Where the neck of a robot's welding torch is screwed on, live metal must be kept from the nut that the fitter turns by hand. The part that does this is needed 1,000 times a year. Distances count forward from the torch's mouth. The live neck has a collar 20.8 mm across from 0 to 6 mm, then is 13 mm thick up to 19 mm. Bare sleeving follows, and from 23 mm on a dead steel jacket, 13 mm thick. The nut is 30 mm wide inside, and has a 19.5 mm hole in its floor. Its pull must reach the collar through this part, which may not touch the insulator that ends at 0.5 mm. The neck gets hot, and spatter lands on it.

This piece insulates and is squeezed at the same time, on a hot neck. Phenolic laminate stays hard there, where most plastics would creep. It is turned from rod, which needs no mould.

A cup, 27 mm across, surrounds the collar with a 21 mm bore. It starts at 0.8 mm, clear of the insulator, so the nut's whole pull goes into the collar. Between the nut's floor and the collar lie 2 mm of laminate. The nut bears mostly outside the collar's rim, so that floor works in shear: a hand-tight 1 kN over π × 20 × 2 = 126 mm² gives 8 MPa.

A 19 mm neck passes through the nut's hole and keeps the nut off the live metal. From there the boot tapers to 16 mm and runs on to 35 mm. It thus covers the bare sleeving and 12 mm of the dead jacket. Its 13.2 mm bore slides over both.

CAD program (CadQuery, mm):

```python
"""Neck boot. z runs forward along the torch, whose mouth lies at z = 89."""

import cadquery as cq

TORCH_REAR = -6
TORCH_BODY = (42, 77)
NECK_START = 108
NECK_JACKET = (13, 0.8, -4, 0)

TORCH_FRONT = TORCH_REAR + TORCH_BODY[1]
TORCH_MOUTH = TORCH_FRONT + 18
NECK_COLLAR = TORCH_MOUTH + 6
NUT_FLOOR = TORCH_MOUTH + 8

edge = 0.3  # lead-in on each standing corner
start = TORCH_MOUTH + 0.8
end = NECK_START + 16
bore = (NECK_JACKET[0] + 0.2) / 2

# Corners (radius, height)
outside = [
    (27 / 2 - edge, start),
    (27 / 2, start + edge),
    (27 / 2, NUT_FLOOR - edge),
    (27 / 2 - edge, NUT_FLOOR),
    (19 / 2, NUT_FLOOR),
    (19 / 2, NUT_FLOOR + 4),
    (16 / 2, end),
]
inside = [
    (21 / 2 + edge, start),
    (21 / 2, start + edge),
    (21 / 2, NECK_COLLAR),
    (bore + edge, NECK_COLLAR),
    (bore, NECK_COLLAR + edge),
    (bore, end - edge),
    (bore + edge, end),
]

boot = (
    cq.Workplane("XZ")
    .polyline(outside + inside[::-1])
    .close()
    .revolve(360, (0, 0, 0), (0, 1, 0))
)

result = boot
```
